A water pump's 12 mm plunger slides 7.4 mm at 3,200 strokes a minute in a 12.03 mm bronze guide, with oil at one end and water with detergent at 52 bar at the other. From the joint between the pump's housing and its head, the tilted steel face that pushes it lies, on the plunger's axis, 39.8 mm back at the end of the stroke and 47.2 mm back at the start, while on the water side a seal runs from 2 to 7 mm and the chamber ends at 18 mm. The pushing face leans by 11° in a direction that keeps changing, a return spring acts through a loose ring of 12.1 mm bore, 1.5 mm thick under the spring, whose spring seat must stand 7.2 mm from the pushed end, and 900 are needed a year.

The domed end touches off centre, so its tip runs 0.3 mm ahead of the face, from 46.9 to 39.5 mm. To fill the seal at the start, the length must exceed 46.9 + 7 = 53.9 mm plus a chamfer; to clear the chamber's end it must stay under 39.5 + 18 = 57.5 mm. I take 56 mm with a chamfer 1 mm long, which leaves about 1 mm beyond the seal and 1.5 mm free in the chamber.

The pushed end is a dome of 14 mm radius. At 11° the contact sits 14 x sin 11° = 2.7 mm off centre, well inside the rod's 6 mm radius, so the edge never digs in.

The ring rests on a clip in a groove 10 mm across and 1.3 mm wide, 4.5 mm from the dome's tip. With 1.2 mm of clip and 1.5 mm of ring, the spring's seat stands at 7.2 mm.

Seals and guide need a hard, smooth rod that water does not rust quickly. I turn the ends in 420 stainless, harden it to 52 HRC and grind it to 11.96 mm, 0.07 mm under the guide.

The model, in FreeCAD:

```python
"""Plunger. The origin is the dome's tip, and the water end points to +Z."""

import math
import FreeCAD as App
import Part
from FreeCAD import Vector

PLUNGER_D = 12
PLUNGER_L = 56
PLUNGER_DOME = 14
CLIP_D = 10
CLIP_Z = 4.5
CLIP_T = 1.2
PLUNGER_R = PLUNGER_D / 2 - 0.02
DOME_H = PLUNGER_DOME - math.sqrt(PLUNGER_DOME**2 - PLUNGER_R**2)

outline = Part.makePolygon([
    Vector(PLUNGER_R, 0, DOME_H),
    Vector(PLUNGER_R, 0, CLIP_Z),
    Vector(CLIP_D / 2, 0, CLIP_Z),
    Vector(CLIP_D / 2, 0, CLIP_Z + CLIP_T + 0.1),
    Vector(PLUNGER_R, 0, CLIP_Z + CLIP_T + 0.1),
    Vector(PLUNGER_R, 0, PLUNGER_L - 1),
    Vector(PLUNGER_R - 0.4, 0, PLUNGER_L),
    Vector(0, 0, PLUNGER_L),
    Vector(0, 0, 0),
])
half_angle = math.asin(PLUNGER_R / PLUNGER_DOME) / 2
dome = Part.Arc(
    Vector(0, 0, 0),
    Vector(PLUNGER_DOME * math.sin(half_angle), 0, PLUNGER_DOME * (1 - math.cos(half_angle))),
    Vector(PLUNGER_R, 0, DOME_H),
).toShape()
profile = Part.Face(Part.Wire(outline.Edges + [dome]))

result = profile.revolve(Vector(0, 0, 0), Vector(0, 0, 1), 360)
Part.show(result)
```
